Please design the seat for the hydraulic power pack in our battery lifter. It rests on the top edges of two upright chassis plates, each 15 mm thick, that run fore and aft with their inner faces 21 mm either side of the machine's middle.

The pack's foot is 12 mm thick, 166 mm fore and aft by 120 mm across. Its four 9 mm holes are centred on the middle, 140 mm fore and aft by 92 mm across, for M8 x 20 screws. Motor and tank stick out sideways, so a spanner can't get underneath once the pack is in.

With oil the pack weighs about 26 kg; allow three times that for jolts. It sits under a cover, but damp gets in. Yearly need: 300.

With no access below, the screws must thread into the seat itself. An 8 mm S355 plate does that: an M8 x 20 screw through the 12 mm foot leaves exactly 8 mm, one diameter of thread, and ends flush with the underside.

The plate is 170 x 132 mm, just larger than the foot, with 8 mm corners. It is laser-cut, then tapped at the four places, and welded to the top edges of the chassis plates.

Those plates end 36 mm from the middle. The threads lie at 46 mm, so each 8 mm hole clears the steel below by 6 mm and the tap can run through. The plate overhangs by only 30 mm a side, so a jolt of about 770 N is a light load for it.

The part in CadQuery (millimetres):

```python
"""Pack shelf."""

import cadquery as cq

SHELF_T = 8
PACK_HOLES = (140, 92)

result = (
    cq.Workplane("XY")
    .box(PACK_HOLES[0] + 30, PACK_HOLES[1] + 40, SHELF_T, centered=(True, True, False))
    .edges("|Z")
    .fillet(8)
    .cut(
        cq.Workplane("XY")
        .rarray(PACK_HOLES[0], PACK_HOLES[1], 2, 2)
        .circle(8 / 2)
        .extrude(SHELF_T)
    )
)
```
